- A long shaft lies in a boring mill's bed. This gear takes its turning to the saddle, and slides 1,092 mm along it as the saddle travels.
- The shaft is 39.95 mm in diameter. Its keyway is 10 mm wide, with the floor 15.5 mm from the axis.
- Datum: the middle of the teeth. Two bronze bushes in the saddle, bore 50 mm and 30 mm long, start 25 mm to either side. They carry the gear and pull it along.
- It drives a gear of 39 teeth, module 3 and 28 mm wide, at the same speed. That axis is 117 mm above.
- An oil trough hangs round it, of 64.5 mm inside radius. The trough's cheeks start 16.5 mm from the middle and leave an opening of 31 mm radius round the axis.
- Up to 339 rpm and 98 N m, in both directions.
- The mill works two shifts for twenty years; 20 are built a year.

Equal speed at 117 mm between axes gives the partner's own numbers: 39 teeth, module 3, 28 mm wide. The tooth force is 98 / 0.0585 = 1.7 kN, about 1,675 / (28 x 3 x 0.39) = 51 N/mm² at the root.

- **Material:** 20MnCr5, hobbed and case hardened, since teeth, key and journals all rub for years.
- **Journals:** 49.95 mm, one at each end, ground for the bushes. The saddle thus carries the gear, and the long shaft only turns it.
- **Key in one piece:** only 5 mm of wall lies between bore and journal. A keyway 3 mm deep for a loose key would leave 2 mm. So a key 9.9 mm wide is left standing in the bore, by wire cutting. Along all 110 mm it sees about 98,000 / 18 / (110 x 3) = 16 N/mm².
- **Hub:** 60 mm wide, which passes the trough's opening with 1 mm all round. Its shoulders stand 24.95 mm from the middle, for 0.1 mm of end play.

The tooth tips clear the trough by 3 mm.

The part in build123d (millimetres):

```python
"""Sliding spur gear."""

import math
from build123d import *

UP = Vector(0, 0, 1)
SIDES = (-1, 1)
PLAY = 0.05  # ways and running fits
BACKLASH = 0.12
FEED_SHAFT_D = 40
PICKUP_TEETH = 39
PICKUP_W = 28
HANGER_T = 30
HANGER_OFFSET = 25


def both(half):
    return (-half, half)


def length(span):
    return span[1] - span[0]


def at_angle(radius, angle, centre=(0, 0)):
    return (centre[0] + radius * math.cos(math.radians(angle)), centre[1] + radius * math.sin(math.radians(angle)))


def at_z(axis, z):
    return Vector(*axis, z)


def block(x, y, z, radius=0, along=Axis.Z):
    (x0, x1), (y0, y1), (z0, z1) = sorted(x), sorted(y), sorted(z)
    solid = Solid.make_box(x1 - x0, y1 - y0, z1 - z0, Plane((x0, y0, z0)))
    return solid.fillet(radius, solid.edges().filter_by(along)) if radius else solid


def round_z(d, axis, span):
    return Solid.make_cylinder(d / 2, abs(length(span)), Plane(at_z(axis, min(span))))


def outline(points):
    return Face(Wire.make_polygon(points))


def spun(profile):
    """A solid of revolution about z from (radius, z) points."""
    return Solid.revolve(outline([(r, 0, z) for r, z in profile]), 360, Axis.Z)


def turned(start, *steps, bore=0, edge=0):
    """Steps of (diameter, up to z) from z = start, with a chamfer on both ends."""
    profile, z = [], start
    for d, end in steps:
        profile += [(d / 2, z), (d / 2, end)]
        z = end
    if edge:
        first, last = profile[0][0], profile[-1][0]
        profile = [(first - edge, start), (first, start + edge), *profile[1:-1], (last, z - edge), (last - edge, z)]
    return spun([(bore / 2, start), *profile, (bore / 2, z)])


def join(*solids):
    add(list(solids))


def cut(*solids):
    add(list(solids), mode=Mode.SUBTRACT)


def involute(base, r):
    angle = math.acos(min(1, base / r))
    return math.tan(angle) - angle


def teeth(module, count, turn=0, helix=0, backlash=BACKLASH):
    """The outline of a 20 degree involute gear. A flank lies on x, so two gears mesh when their x point at each other."""
    lean = math.cos(math.radians(helix))
    pitch = module * count / 2 / lean
    base = pitch * math.cos(math.atan(math.tan(math.radians(20)) / lean))
    tip, root = pitch + module, pitch - 1.25 * module
    foot, arcs = max(base, root), 2 if count < 30 and not helix else 1
    blend = 0.5 * module if count < 20 else 0

    def point(r, tooth, flank, wider=0):
        half = (math.pi * module / 2 - backlash) / lean / (2 * pitch) + involute(base, pitch) - involute(base, r) + wider / r
        return at_angle(r, turn + (tooth + 0.25) * 360 / count + flank * math.degrees(half))

    radii = [foot + (tip - foot) * (k / (2 * arcs)) ** 1.3 for k in range(2 * arcs + 1)]
    edges = []
    for tooth in range(count):
        for flank in SIDES:
            edges += [Edge.make_three_point_arc(*(point(r, tooth, flank) for r in radii[2 * k:2 * k + 3])) for k in range(arcs)]
            if foot > root:
                edges.append(Edge.make_line(point(root + blend, tooth, flank), point(foot, tooth, flank)))
            if blend:
                edges.append(Edge.make_three_point_arc(*(point(root + up * blend, tooth, flank, out * blend) for up, out in ((1, 0), (0.3, 0.3), (0, 1)))))
        edges += [Edge.make_line(point(tip, tooth, -1), point(tip, tooth, 1)), Edge.make_line(point(root, tooth, 1, blend), point(root, tooth + 1, -1, blend))]
    return Face(Wire(edges))


def sliding_bore(span):
    """The bore of a gear that slides on a feed shaft; its feather key is left standing."""
    return round_z(FEED_SHAFT_D, (0, 0), span) - block((-25, -16), both(5 - PLAY), span)


shoulder, end = HANGER_OFFSET - PLAY, HANGER_OFFSET + HANGER_T
with BuildPart() as gear:
    extrude(Pos(0, 0, -PICKUP_W / 2) * teeth(3, PICKUP_TEETH), PICKUP_W, UP)
    join(turned(-end, (50 - PLAY, -shoulder), (60, shoulder), (50 - PLAY, end), edge=1))
    cut(sliding_bore(both(end)))

result = gear.part
```
